A small pinion drives a robot's turntable, and something has to keep it on its shaft. The shaft is 16 mm in diameter and ends 1 mm below the pinion's face, with an M5 thread in its middle for a button-head screw with a locking patch. The pinion's keyway reaches 10.3 mm from the axis, and the key must not creep out. The tooth roots begin about 27 mm from the axis. A plastic sheet lies 2 mm above the pinion's face, with a hole of 28 mm round the shaft. The teeth are straight, so hardly any force acts along the shaft. The turntable often reverses. 500 a year.

A plain disc under the screw's head does the whole job. It is 24 across, so it covers the keyway by 1.7 mm and shuts the key in, and it still leaves 2 mm all round in the sheet's hole. Because the shaft ends 1 mm short, the disc bears on the pinion and clamps it, not on the shaft.

I make it 2 mm thick, which just fills the height below the plastic sheet; the screw's head stands up through the hole. With hardly any force along the shaft, the screw's own pull is what loads the disc. At 2 N m that is about 2000 N, from the head's rim, 4.75 from the axis, to the edge of the pinion's bore, 8.5 from it with a 0.5 chamfer: 2000 x 3.75 / π = 2390 N mm across the disc. Mild steel DC01, taken at its lowest yield strength of 140 MPa, gives way at 18.5 x 2² / 4 x 140 = 2590 N mm, so it is enough, but only just. The 5 N m usual for an M5 would dish the disc, so the screw must be tightened to 2 N m and no more; its locking patch keeps it from working loose as the turntable reverses. The hole is 5.5 for the M5 screw.

It is laser cut, tumbled to take off the burr, and zinc plated. At 500 a year a punching tool would not earn its keep.

CAD program (build123d, mm):

```python
"""End washer."""

from functools import cache
from build123d import *

CLEAR = {3: 3.4, 4: 4.5, 5: 5.5, 6: 6.6, 8: 9, 10: 11}
SHEET_T = 2
UP, DOWN = (Align.CENTER, Align.CENTER, Align.MIN), (Align.CENTER, Align.CENTER, Align.MAX)


def rod(d, z0, z1, mode=Mode.ADD):
    with Locations((0, 0, min(z0, z1))):
        Cylinder(d / 2, abs(z1 - z0), align=UP, mode=mode)


def holes(points, z, d, depth):
    """Plain holes down from height z."""
    with Locations(*[(*p, z) for p in points]):
        Cylinder(d / 2, depth, align=DOWN, mode=Mode.SUBTRACT)


END_WASHER_D = 24


@cache
def make_end_washer():
    with BuildPart() as washer:
        rod(END_WASHER_D, 0, SHEET_T)
        holes([(0, 0)], SHEET_T, CLEAR[5], SHEET_T)
    return washer.part


result = make_end_washer()
```
